Inside a tube bath, one part has to carry the works and serve as common earth. Datum: bench level under the tube block, y to the back.

- Base: six pads at z = 16, at (±88, -138), (±88, -82) and (±48, 75), with M4 screws from below.
- Heat sink: stands at z = 80 on strips at y = ±52 to ±63, M3 screws at (±70, ±59). It brings down 25 N, a hand may add 100 N as far back as y = 40, and hot air leaves its x ends.
- Fan: 92 x 92 x 25, hung under the sink, M4 screws at (±41.25, ±41.25).
- Drain hose: 10 mm, at (71, 45).
- Power supply: 159 x 97 x 30, middle at (0, -119), M3 threads at ±58.5, ±38.5 from it.
- Mains inlet: in the plane y = 88, centred at x = -57, z = 48, cut-out 27.5 x 47.5, M3 screws 20 mm to each side.

Cables to the upper case need tying down. The case's inner walls are at x = ±105.7 at z = 80. 3,000 a year.

The works need level faces at two heights and an upright one for the inlet, which suits one folded strip. Galvanised steel of 1.5 mm is laser-cut and takes four bends: a tray for the supply, a front wall, a bridge for sink and fan, a back wall for the inlet, and a heel. It needs no tool of its own, and it conducts for the earth.

The worst bending is at the rear sink screws. The back wall bears up to 80 N, 28 mm behind them, so 2,270 N mm over a section modulus of 59 mm³ gives 38 MPa, far below the steel's yield.

The bridge has an 88.2 mm opening for the fan. Its wings reach x = ±104.5, 1.2 mm from the case's walls, so little hot exhaust falls back to the intake. Ears on the tray reach the outer pads. Holes for clinch nuts give the thin sheet proper M4 and M3 threads. Ten slots in the front wall take cable ties.

CAD program (CadQuery, mm):

```python
"""Chassis."""

import cadquery as cq


def four(x, y):
    return [(-x, -y), (x, -y), (-x, y), (x, y)]


TRAY_PADS, HEEL_PADS = [(x, y) for y in (-138, -82) for x in (-88, 88)], [(-48, 75), (48, 75)]  # the chassis is screwed down on these
PADS = TRAY_PADS + HEEL_PADS
FIN_BORE = 12
DRAIN_AT = (71, 45)
SINK_HALF = 55
SINK_SCREWS = four(70, 59)
SHEET, BEND_R, TRAY_Z, BRIDGE_Z = 1.5, 1.5, 16, 80
TRAY_FRONT, BRIDGE_FRONT, BRIDGE_BACK, HEEL_END, CHASSIS_HALF, TRAY_EAR = -162, -67.5, 88, 66, 82, (194, 20)
WINGS = (209, 2 * SINK_HALF + 2)  # the bridge reaches the side walls under the vents, as the floor of the exhaust ducts
TIE_X, TIE_Z, TIE_SLOT = 76, 64, (3, 8)
TIES = {"24 V": -56, "Cut-outs": -32, "Sensor": -8, "Modules": 16}
TIE_SLOTS = [-TIE_X, TIE_X] + [x + side * 4 for x in TIES.values() for side in (-1, 1)]
FAN_BORE = 88.2
FAN_PITCH = 82.5
FAN_SCREWS = four(FAN_PITCH / 2, FAN_PITCH / 2)
FAN_Z = BRIDGE_Z - SHEET
SUPPLY_Y = -119
SUPPLY_SCREWS = four(58.5, 38.5)
INLET_X = -57
INLET_Z = 48
INLET_CUT = (27.5, 47.5)
INLET_SCREW = 20
EARTH_X, EARTH_Z = -18, 45
CLINCH_M3, CLINCH_M4 = 4.2, 5.4

# corners of the bent sheet in (y, z), outside and inside of the four bends
tray_top = TRAY_Z + SHEET
front_in, back_in = BRIDGE_FRONT + SHEET, BRIDGE_BACK - SHEET
outside = [(front_in, TRAY_Z), (BRIDGE_FRONT, BRIDGE_Z), (BRIDGE_BACK, BRIDGE_Z), (BRIDGE_BACK, TRAY_Z)]
inside = [(BRIDGE_FRONT, tray_top), (front_in, FAN_Z), (back_in, FAN_Z), (back_in, tray_top)]


def at_corners(corners):
    return lambda e: any(abs(e.Center().y - y) < 0.01 and abs(e.Center().z - z) < 0.01 for y, z in corners)


chassis = (
    cq.Workplane("YZ", origin=(-CHASSIS_HALF, 0, 0))
    .polyline(
        [(TRAY_FRONT, TRAY_Z), outside[0], *inside[1:], (HEEL_END, tray_top), (HEEL_END, TRAY_Z)]
        + [outside[3], outside[2], outside[1], inside[0], (TRAY_FRONT, tray_top)]
    )
    .close()
    .extrude(2 * CHASSIS_HALF)
)
chassis = chassis.edges("|X").filter(at_corners(inside)).fillet(BEND_R)
chassis = chassis.edges("|X").filter(at_corners(outside)).fillet(BEND_R + SHEET)

ears = (
    cq.Workplane("XY", origin=(0, 0, TRAY_Z))
    .pushPoints([(0, y) for _, y in TRAY_PADS[::2]])
    .rect(*TRAY_EAR)
    .extrude(SHEET)
    .edges("|Z")
    .fillet(3)
)
wings = cq.Workplane("XY", origin=(0, 0, FAN_Z)).rect(*WINGS).extrude(SHEET).edges("|Z").fillet(3)
chassis = chassis.union(ears).union(wings)

tray_holes = (
    cq.Workplane("XY", origin=(0, 0, TRAY_Z))
    .pushPoints(PADS)
    .circle(CLINCH_M4 / 2)
    .pushPoints([(x, y + SUPPLY_Y) for x, y in SUPPLY_SCREWS])
    .circle(3.4 / 2)
    .extrude(SHEET)
)
bridge_holes = (
    cq.Workplane("XY", origin=(0, 0, BRIDGE_Z))
    .circle(FAN_BORE / 2)
    .pushPoints(FAN_SCREWS)
    .circle(CLINCH_M4 / 2)
    .pushPoints([DRAIN_AT])
    .circle(FIN_BORE / 2)
    .pushPoints(SINK_SCREWS)
    .circle(3.4 / 2)
    .extrude(-SHEET)
)
tie_slots = (
    cq.Workplane("XZ", origin=(0, BRIDGE_FRONT, 0))
    .pushPoints([(x, TIE_Z) for x in TIE_SLOTS])
    .rect(*TIE_SLOT)
    .extrude(-SHEET)
    .edges("|Y")
    .fillet(1)
)
inlet = (
    cq.Workplane("XZ", origin=(0, BRIDGE_BACK, 0))
    .center(INLET_X, INLET_Z)
    .rect(*INLET_CUT)
    .extrude(SHEET)
    .edges("|Y")
    .fillet(2)
)
back_holes = (
    cq.Workplane("XZ", origin=(0, BRIDGE_BACK, 0))
    .pushPoints([(INLET_X - INLET_SCREW, INLET_Z), (INLET_X + INLET_SCREW, INLET_Z)])
    .circle(CLINCH_M3 / 2)
    .pushPoints([(EARTH_X, EARTH_Z)])
    .circle(4 / 2)
    .extrude(SHEET)
)

result = chassis.cut(tray_holes).cut(bridge_holes).cut(tie_slots).cut(inlet).cut(back_holes)
```
